This bracket hangs from one hip drive of a walking robot and carries the drive that swings the thigh.

Datum: the crossing of the upper drive's axis (z, up) and the thigh's axis (x).
1. The upper drive's output looks down at z = 98. It has a 16 mm pilot bore, 3 deep, and eight M5 threads on a 50 mm circle. A bearing ring of 60 mm bore sits 2.5 mm behind the face and must be kept on.
2. A fixed plate with a 78 mm bore surrounds that output from z = 91 to 99.
3. The thigh drive is 128 mm across and lies against x = −4 from the −x side. It has a 98 mm register 1 mm high and eight M5 threads on a 110 mm circle.
4. The thigh's 86 mm hub passes through to the drive. Its 130 mm disc turns from x = 5 outwards.
5. Peak loads: 270 N m about x, 150 about y, 100 about z.
6. 400 pieces a year.

Only 9 mm lies between the thigh drive and the turning disc, so the lower part is a flat plate 8 mm thick. It leaves 1 mm to the disc. The M5 heads are sunk into it, with 2.8 mm of metal under them.

Above the disc the plate narrows to a neck 66 mm wide. The 150 N m about y bends it the weak way: 150,000 / 704 mm³ = 213 MPa, which calls for 7075. The 270 N m lies in the plate's strong direction and adds about 46 MPa.

The neck ends in a flange 13 mm thick and 68 mm across, which turns inside the 78 mm bore. A 34 mm wide rib joins flange and plate, and an 8.5 mm radius blends it in. The rib is waisted beside the flange, so that the M5 heads and a key get in. On top, a spigot centres the part and a rim holds the bearing ring.

It is milled from a block in four set-ups, the last for the blend, and anodised.

The part in build123d (millimetres):

```python
"""Hip yaw bracket. Its rib blends into the plate, and is waisted for the screws' heads."""

import math
from types import SimpleNamespace
from build123d import *

HIP_DROP = 130
X, Y, Z = Vector(1, 0, 0), Vector(0, 1, 0), Vector(0, 0, 1)
WAYS = {"X": X, "Y": Y, "Z": Z}
PLANES = {"X": Plane.YZ, "Y": Plane.XZ, "Z": Plane.XY}  # a sketch across X is in (y, z), across Y in (x, z)
FAR = 2000
CLEAR = {2: 2.4, 2.5: 2.9, 3: 3.4, 4: 4.5, 5: 5.5, 6: 6.6, 8: 9}
COUNTERBORE = {2: 4.4, 2.5: 5.2, 3: 6.5, 4: 8, 5: 9.5, 6: 11}


def polar(r, angle, about=(0, 0)):
    return about[0] + r * math.cos(math.radians(angle)), about[1] + r * math.sin(math.radians(angle))


def circle_of(d, count, start=None, about=(0, 0)):
    """A bolt circle; it straddles the x axis unless a start angle is given."""
    return [polar(d / 2, (180 / count if start is None else start) + 360 * k / count, about) for k in range(count)]


def both(points):
    """Points and their mirror images, in the order of a closed outline."""
    return [*points, *((-p[0], *p[1:]) for p in reversed(points) if p[0])]


def outline(*corners):
    """A polygon; a third number rounds that corner."""
    with BuildSketch() as sketch:
        Polygon(*(c[:2] for c in corners), align=None)
        for radius in sorted({c[2] for c in corners if len(c) > 2}):
            places = [Vector(c[:2]) for c in corners if c[2:] == (radius,)]
            fillet([v for v in sketch.vertices() if any((Vector(v) - p).length < 1e-4 for p in places)], radius)
    face = sketch.sketch.face()
    return Sketch([face if face.normal_at().Z > 0 else -face])


def block(u0, u1, v0, v1, radius=0):
    return outline(*((u, v, radius) if radius else (u, v) for u, v in ((u0, v0), (u1, v0), (u1, v1), (u0, v1))))


def disc(d, *points):
    with BuildSketch() as sketch:
        with Locations(*(p[:2] for p in points or [(0, 0)])):
            Circle(d / 2)
    return sketch.sketch


def pad(sketch, axis, start, end, mode=Mode.ADD):
    """Extrudes a sketch along an axis, from one level to another."""
    faces = [Pos(WAYS[axis] * min(start, end)) * (PLANES[axis] * face) for face in sketch.faces()]
    return extrude(faces, abs(end - start), dir=WAYS[axis], mode=mode)


def cut(sketch, axis, start=-FAR, end=FAR):
    pad(sketch, axis, start, end, Mode.SUBTRACT)


def keep(sketch, axis, start=-FAR, end=FAR):
    pad(sketch, axis, start, end, Mode.INTERSECT)


def holes(d, points, axis, start=-FAR, end=FAR):
    cut(disc(d, *points), axis, start, end)


def counterbored(m, points, axis, under, seat, top):
    holes(CLEAR[m], points, axis, under, seat)
    holes(COUNTERBORE[m], points, axis, seat, top)


def spigot(size, axis, point, face, sign):
    """The pilot that centres a link in a drive's output."""
    pad(disc(size.pilot - SLIP, point), axis, face, face + sign * SPIGOT)


def bearing_rim(size, axis, face, sign):
    """The rim on a link that holds the inner ring of a leg drive's output bearing against the carrier's shoulder."""
    pad(disc(size.shoulder) - disc(size.bearing[0] + RIM_PLAY), axis, face, face + sign * LIP)


SUN = 12
FACE = 1
LIP = 2.5
SLIP = 0.04
SPIGOT, RIM_PLAY = 2.5, 0.4


def leg_size(name, d, module, planet, face, stack, gap, rotor, ring_d, bearing, pin, needle, nose, pilot, output, mount, grams, torque):
    """Sizes of one leg drive, and the levels that follow from them."""
    size = SimpleNamespace(**locals())
    size.ring, size.ratio = SUN + 2 * planet, 2 + 2 * planet // SUN
    size.bore, size.register, size.shoulder = d - 10, bearing[1] + 2, bearing[0] + 4
    size.flange = LIP + bearing[2]
    size.gears = size.flange + 1.5
    size.stator = size.flange + mount[0] + 1.5
    size.end = size.stator + stack + 6
    size.rear = size.end + 7
    size.pins = circle_of(module * (SUN + planet), 3, 0)
    size.output_holes, size.mount_holes = circle_of(output[2], output[1]), circle_of(mount[2], mount[1])
    size.shield_holes = circle_of(d - 5, 4)
    return size


LARGE = leg_size("Large", d=128, module=0.6, planet=54, face=24, stack=24, gap=94, rotor=84, ring_d=79, bearing=(80, 96, 8), pin=12, needle=(18, 16), nose=685,
                 pilot=18, output=(6, 8, 68), mount=(5, 8, 110), grams=(110, 760, 215), torque=(8, 26))
MEDIUM = leg_size("Medium", d=105, module=0.5, planet=54, face=20, stack=23, gap=78, rotor=70, ring_d=65, bearing=(60, 76, 8), pin=10, needle=(14, 15), nose=684,
                  pilot=16, output=(5, 8, 50), mount=(4, 8, 88), grams=(90, 420, 140), torque=(4.8, 14.5))
YAW_FACE = -32
PITCH_FACE = -3
BRACKET_T = 8
YAW_NECK, YAW_RIB, YAW_RIB_FOOT, YAW_RIB_BLEND = 33, 17, 63.5, 8.5

face, inner, under = HIP_DROP + YAW_FACE, PITCH_FACE - FACE, YAW_RIB_FOOT + YAW_RIB_BLEND
with BuildPart() as part:
    pad(outline(*both([(18, 60), (18, face - 22.5), (13, face - 22.5, 4.5), (13, face - 13, 4.5), (18, face - 13), (18, face - 12)])), "X", -YAW_RIB, YAW_RIB)
    keep(outline(*both([(BRACKET_T / 2, 60), (BRACKET_T / 2, under, YAW_RIB_BLEND), (YAW_RIB, under), (YAW_RIB, face)])), "Y")
    pad(disc(LARGE.d) + outline(*both([(50, 40), (YAW_NECK, 64, 20), (YAW_NECK, face - 13)])), "X", inner, inner + BRACKET_T)
    pad(disc(2 * YAW_NECK + 2) & block(-40, 40, -YAW_NECK, YAW_NECK), "Z", face - 13, face)
    spigot(MEDIUM, "Z", (0, 0), face, 1)
    bearing_rim(MEDIUM, "Z", face, 1)
    holes(CLEAR[5], MEDIUM.output_holes, "Z", face - 13, face)
    holes(LARGE.register, [(0, 0)], "X")
    counterbored(5, LARGE.mount_holes, "X", inner, inner + 2.8, inner + BRACKET_T)

result = part.part
```
